The block that bends in a robot's wrist fork. Distances are in mm from the wrist centre, where bend and tool axes cross.

- Fork: bosses 42.5 to each side; its nose comes to 77 behind the bend axis.
- Side A: bearing, outside 78, from 24 to 34; seal 78 at 36 to 40. A 0.2 diamond-coated shim, friction 0.5, seats at 21.8 and a gear cup on it, with a 16 bore and eight M3 screws on a 24 circle; 107 N m peak.
- Side B: bearing, outside 65, from 27 to 34; seal 65 at 36 to 40.
- Two mitre gears, 27 across, mesh at the centre. One enters from B, the other from the front.
- Front: a bearing cartridge seats at 41.5, with a 28 spigot, a 57 flange and four M3 on a 48 circle. The tool head seats at 55, with four M5 on a 96 circle, and a gear ring of 60 reaches in to 52.
- Bearings carry 0.7 kN each.
- Both gear spaces need grease in and out.
- Light; 400 a year.

Stepped bores from three sides meet inside a small block, and their axes must cross truly. I mill it from 6061-T6 in three set-ups. A casting would need cores and nearly the same machining.

The block is 81 mm wide, 2 mm clear of each boss. Its back is rounded to 44 mm radius, and its front corners lie 70 mm from the bend axis, so it swings past the nose.

Bearing bores are 78.02 and 65.02 mm. Aluminium would grow off a press fit, so the rings are bonded. A 44 mm chamber from side B holds the mitre gears and leaves a 7.3 mm wall for the cup's M3 threads. The 28 mm front bore lets the second gear through, and a 60 mm recess in front of it centres the gear ring.

M6 grease ports open above and below each gear space, as inlet and vent.

The part in build123d (millimetres):

```python
"""Wrist body."""

import math
from collections import namedtuple
from build123d import *

Screws = namedtuple("Screws", "way level spots size length head", defaults=["ISO4762"])  # level: under the heads
Holes = namedtuple("Holes", "way level spots d depth kind pitch", defaults=["drill", 0])  # kind: drill (through), point (blind), flat, ream, tap (blind) or thru (tapped through)
Bore = namedtuple("Bore", "way level at d depth rough fit", defaults=[0, False])  # rough: the hole that is there before; a fit is H7, with a lead-in
Spigot = namedtuple("Spigot", "way level at d depth rough")  # a round that is left standing out of the diameter rough
Ramp = namedtuple("Ramp", "way level at d")  # the long lead-in of a bore that an O-ring enters
Flat = namedtuple("Flat", "way level box stock radius", defaults=[0])  # a machined face (u0, u1, v0, v1) and what stands over it; with a radius it is walled in
Turned = namedtuple("Turned", "start outside inside groove ramp", defaults=[(), None, False])  # steps of (diameter, up to z); groove: (root diameter, z, width); ramp: at the far end of its bore
PITCH = {3: 0.5, 4: 0.7, 5: 0.8, 6: 1, 8: 1.25, 10: 1.5, 12: 1.75, 16: 2}
WAYS = {"+X": (1, 0, 0), "-X": (-1, 0, 0), "+Y": (0, 1, 0), "-Y": (0, -1, 0), "+Z": (0, 0, 1), "-Z": (0, 0, -1)}
PLAY = 0.04
TIGHT = 0.01  # each ball bearing has one fast ring and one that is pushed home by hand; in steel, interference and play are this much (half of it on shafts up to 10)
BOND = 0.02  # aluminium would grow off a press fit, so rings in it are bonded in this much play with retaining compound, cured at 60 degrees C
LEAD_IN, RAMP_LENGTH, RAMP_ANGLE = 0.5, 2.5, 30
RAMP_RISE = RAMP_LENGTH * math.tan(math.radians(RAMP_ANGLE))  # an O-ring stands 0.6 over its bore
CENTRE = (0, 0)


def polar(radius, angle, at=CENTRE):
    return at[0] + radius * math.cos(math.radians(angle)), at[1] + radius * math.sin(math.radians(angle))


def ring(radius, count, start=0, at=CENTRE):
    return tuple(polar(radius, start + 360 * k / count, at) for k in range(count))


def boxed(box, radius=0, grow=0):
    u0, u1, v0, v1 = box[0] - grow, box[1] + grow, box[2] - grow, box[3] + grow
    return [(u0, v0, radius), (u1, v0, radius), (u1, v1, radius), (u0, v1, radius)]


Wave = namedtuple("Wave", "od width bolts bolt cup_d drop boss_d boss_t boss_bore boss_bolts boss_bolt hub_d hub_top shaft_d set_screw")
WAVE_20 = Wave(70, 7.5, ring(31, 12, 15), 3, 50.4, 21.3, 32, 4.3, 16, ring(12, 8, 22.5), 3, 21, 12.2, 9, 3)
WAVE_17 = Wave(60, 6.5, ring(27, 12, 15), 3, 42.9, 21.4, 27.2, 3.6, 10, ring(9.5, 6), 5, 19, 11.1, 8, 3)
FRICTION_SHIM = 0.2
BEVEL_BACK = 21
BEARING_686 = (6, 13, 5)
BEARING_6900 = (10, 22, 6)
WAVE_WASHER = (10, 12.6, 0.2, 0.8)  # bore, outside, sheet, fitted height; it is 1.18 high when free
J5_BEARING = (60, 78, 10)
J5_IDLE_BEARING = (50, 65, 7)
GREASE_SCREW, GREASE_HOLE = 6, 4  # a set screw, as long as it is wide, shuts each drilled grease way
WRIST_HALF, WRIST_FRONT, WRIST_HEIGHT, WRIST_EDGE = 40.5, 55, 44, 1.5
J5_BOSS = 22
J5_BEARING_Y = 24
J5_IDLE_Y = 27
CHAMBER = (44, 14.5)
J5_SEAT = J5_BOSS - FRICTION_SHIM
J5_CLAMP = Turned(18, [(WAVE_20.boss_bore - PLAY, J5_BOSS + WAVE_20.boss_t), (WAVE_20.boss_d, 31.3), (18, 36.3)], [(0, 31.3 - WAVE_WASHER[3]), (BEARING_686[1] + TIGHT, 36.3)])
CARTRIDGE = Turned(BEVEL_BACK, [(28 - PLAY, 41.5), (57, 45.5), (30, 46.5)], [(BEARING_6900[1] + TIGHT, 27), (18, 40.5), (BEARING_6900[1] + TIGHT, 46.5)])
WRIST_PORTS = (((-8, 0), 26), ((-48, 0), 16))
HEAD_SQUARE_END = 65
HEAD_BOLTS = ring(48, 4, 45)
J5_CUP_SCREWS = Screws("+Y", J5_CLAMP.outside[1][1], WAVE_20.boss_bolts, WAVE_20.boss_bolt, 16)
CARTRIDGE_SCREWS = Screws("-X", -CARTRIDGE.outside[1][1], ring(24, 4, 45), 3, 10)
HEAD_SCREWS = Screws("-X", -HEAD_SQUARE_END, HEAD_BOLTS, 5, 20)


def point(way, level, at=CENTRE):
    return Vector({"X": (level, *at), "Y": (at[0], level, at[1]), "Z": (*at, level)}[way[-1]])


def facing(way, level, at=CENTRE):
    """A place on a face, with z along the way."""
    return Plane(point(way, level, at), x_dir=(0, 1, 0) if way[-1] == "X" else (1, 0, 0), z_dir=WAYS[way]).location


def outline(axis, level, corners):
    """A sketch across the axis through corners (u, v) or (u, v, radius)."""
    spots, runs = [point(axis, level, c[:2]) for c in corners], []
    for k, (p, c) in enumerate(zip(spots, corners)):
        a, b = (spots[k - 1] - p).normalized(), (spots[(k + 1) % len(spots)] - p).normalized()
        half, r = math.radians(a.get_angle(b)) / 2, c[2] if len(c) > 2 else 0
        runs.append((p + a * (r / math.tan(half)), p + (a + b).normalized() * (r / math.sin(half) - r), p + b * (r / math.tan(half))) if r else (p,))
    edges = []
    for run, after in zip(runs, runs[1:] + runs[:1]):
        edges += [Edge.make_three_point_arc(*run)] if len(run) > 1 else []
        edges += [Edge.make_line(run[-1], after[0])] if (run[-1] - after[0]).length > 1e-6 else []
    return Face(Wire(edges))


def rectangle(axis, level, box, radius=0, grow=0):
    return outline(axis, level, boxed(box, radius, grow))


def prism(sketch, axis, to, mode=Mode.ADD):
    """Extrudes a sketch along the axis up to a level."""
    run = to - sketch.center().dot(Vector(WAYS["+" + axis]))
    extrude(sketch, amount=abs(run), dir=WAYS[("+" if run > 0 else "-") + axis], mode=mode)


def tapped(screws, level, thru=0):
    """The threads for these screws in a face at level; thru: the wall, if they go through it."""
    pitch = PITCH[screws.size]
    return Holes(screws.way, level, screws.spots, screws.size, thru or math.ceil(screws.length - abs(screws.level - level) + 1.5 * pitch - 0.01), "thru" if thru else "tap", pitch)


def grease_way(way, level, spots, wall):
    return [Holes(way, level, spots, GREASE_SCREW, GREASE_SCREW + 2, "tap", PITCH[GREASE_SCREW]), Holes(way, level, spots, GREASE_HOLE, wall)]


def hole_profile(h):
    """Corners (r, z) of a hole whose mouth is at z = 0. Under a blind thread the core hole runs on 1.5 pitches, to the drill's point."""
    r, tip = h.d / 2, 1 / math.tan(math.radians(59))
    if h.kind == "tap":
        core, deep = round(h.d - h.pitch, 1) / 2, h.depth + 1.5 * h.pitch
        return [(0, 0), (r, 0), (r, -h.depth), (core, -h.depth), (core, -deep), (0, -deep - core * tip)]
    return [(0, 0), (r, 0), (r, -h.depth), (0, -h.depth - r * tip * (h.kind in ("point", "ream")))]


def swept(corners):
    return Solid.revolve(outline("Y", 0, corners), 360, Axis.Z)


def machine(cuts, place=Location()):
    """Takes the machined features off the part that is being built."""
    faces, holes = [], []
    for c in cuts:
        if isinstance(c, Flat):
            faces.append(Solid.extrude(rectangle(c.way, c.level, c.box, c.radius), Vector(WAYS[c.way]) * c.stock))
        elif isinstance(c, Bore):
            r, lead = c.d / 2, LEAD_IN * c.fit
            faces.append(swept([(0, 0), (r + lead, 0), *([(r, -lead)] if lead else []), (r, -c.depth), (0, -c.depth)]).moved(facing(c.way, c.level, c.at)))
        elif isinstance(c, Ramp):
            faces.append(swept([(0, 0), (c.d / 2 + RAMP_RISE, 0), (c.d / 2, -RAMP_LENGTH), (0, -RAMP_LENGTH)]).moved(facing(c.way, c.level, c.at)))
        elif isinstance(c, Spigot):
            r, far = c.d / 2, c.rough / 2
            faces.append(swept([(r - LEAD_IN, 0), (far, 0), (far, -c.depth), (r, -c.depth), (r, -LEAD_IN)]).moved(facing(c.way, c.level, c.at)))
        else:
            hole = swept(hole_profile(c))
            holes += [hole.moved(facing(c.way, c.level, at)) for at in c.spots]
    for tools in filter(None, (faces, holes)):
        add([tool.moved(place) for tool in tools], mode=Mode.SUBTRACT)


WRIST_OUTLINE = [(-WRIST_FRONT, -WRIST_HEIGHT), (WRIST_HEIGHT, -WRIST_HEIGHT, WRIST_HEIGHT), (WRIST_HEIGHT, WRIST_HEIGHT, WRIST_HEIGHT), (-WRIST_FRONT, WRIST_HEIGHT)]
WRIST_BODY_CUTS = [
    Bore("+Y", WRIST_HALF, CENTRE, J5_BEARING[1] + BOND, WRIST_HALF - J5_BEARING_Y, 0, True), Bore("+Y", J5_BEARING_Y, CENTRE, 72, J5_BEARING_Y - J5_SEAT),
    Holes("+Y", J5_SEAT, [CENTRE], WAVE_20.boss_bore, J5_SEAT - CHAMBER[1] + 0.5, "ream"), tapped(J5_CUP_SCREWS, J5_SEAT, J5_SEAT - CHAMBER[1]),
    Bore("-Y", -WRIST_HALF, CENTRE, J5_IDLE_BEARING[1] + BOND, WRIST_HALF - J5_IDLE_Y, 0, True), Bore("-Y", -J5_IDLE_Y, CENTRE, 60, 1), Bore("-Y", 1 - J5_IDLE_Y, CENTRE, CHAMBER[0], J5_IDLE_Y - 1 + CHAMBER[1]),
    Bore("-X", -WRIST_FRONT, CENTRE, WAVE_17.od, WRIST_FRONT - CARTRIDGE.outside[0][1], 0, True), Bore("-X", -CARTRIDGE.outside[0][1], CENTRE, 28, 25.5, 0, True),
    tapped(CARTRIDGE_SCREWS, -CARTRIDGE.outside[0][1]), tapped(HEAD_SCREWS, -WRIST_FRONT)]
WRIST_BODY_JIG_HOLES = [h for way in ("+Z", "-Z") for at, wall in WRIST_PORTS for h in grease_way(way, sum(WAYS[way]) * WRIST_HEIGHT, [at], wall)]

with BuildPart() as body:
    prism(outline("Y", -WRIST_HALF, WRIST_OUTLINE), "Y", WRIST_HALF)
    chamfer(body.faces().filter_by(Axis.Y).edges(), WRIST_EDGE)
    machine(WRIST_BODY_CUTS + WRIST_BODY_JIG_HOLES)

result = body.part
```
